- Keeps a plastic lead screw nut in a carriage and stops it from turning.
- The nut's flange lies on the carriage's face: 28 mm in diameter, 4 mm thick, with two flats 23.97 mm apart and the four corners at their ends rounded to 3.2 mm.
- The 16 mm lead screw runs through the middle and must not be touched.
- The carriage's face is 30 mm wide and has four M3 threads on a 24 mm square round the nut.
- Everything, screw heads included, must stay within 12 mm of that face, or it hits the end of travel first.
- Loads: 75 N along the screw in either direction, and 0.43 N m of torque.
- 300 a year.

A plastic flange clamped by screws through itself would creep and loosen. The collar traps it in a pocket instead. The pocket is 4 mm deep, like the flange, so the screws clamp metal to metal.

The pocket follows the flange with 0.1 mm of clearance all round, and its two flats take the torque. The nut bears on opposite ends of the two flats, 12.6 mm apart along them, so 0.43 N m is 34 N, which is little for acetal or aluminium.

Outside it is 30 mm square, flush with the carriage's face, and 8 mm thick. With 3 mm screw heads that makes 11 of the 12 mm allowed. The 18 mm bore clears the screw by 1 mm all round. The pocket leaves only 0.9 mm of rim at its widest point, so I want a milled metal part here: 6061-T6, made in two set-ups and anodised.

CAD program (OpenSCAD, mm):

```openscad
// Nut collar.

$fn = 96;

X_SCREW_D = 16;
X_NUT_D = 23.97;
X_FLANGE_D = 28;
X_FLANGE_T = 4;
COLLAR = 30;
COLLAR_T = 8;
COLLAR_PITCH = 24;
COLLAR_R = 2;
CLEAR_3 = 3.4;
COLLAR_BORE = X_SCREW_D + 2;
eps = 0.01;

module rounded_square(size, r) {
    offset(r = r) square(size - 2 * r, center = true);
}

// The X nut's flange, with the two flats that key it.
module flange_outline(grow = 0) {
    r = 3.2 + grow;
    offset(r = r) offset(delta = -r)
        intersection() {
            circle(d = X_FLANGE_D + 2 * grow);
            square([2 * X_FLANGE_D, X_NUT_D + 2 * grow], center = true);
        }
}

module collar() {
    difference() {
        linear_extrude(COLLAR_T)
            difference() {
                rounded_square(COLLAR, COLLAR_R);
                circle(d = COLLAR_BORE);
            }
        translate([0, 0, -eps])
            linear_extrude(X_FLANGE_T + eps) flange_outline(0.1);
        for (x = [-1, 1], y = [-1, 1])
            translate([x * COLLAR_PITCH / 2, y * COLLAR_PITCH / 2, -eps])
                cylinder(d = CLEAR_3, h = COLLAR_T + 1);
    }
}

collar();
```
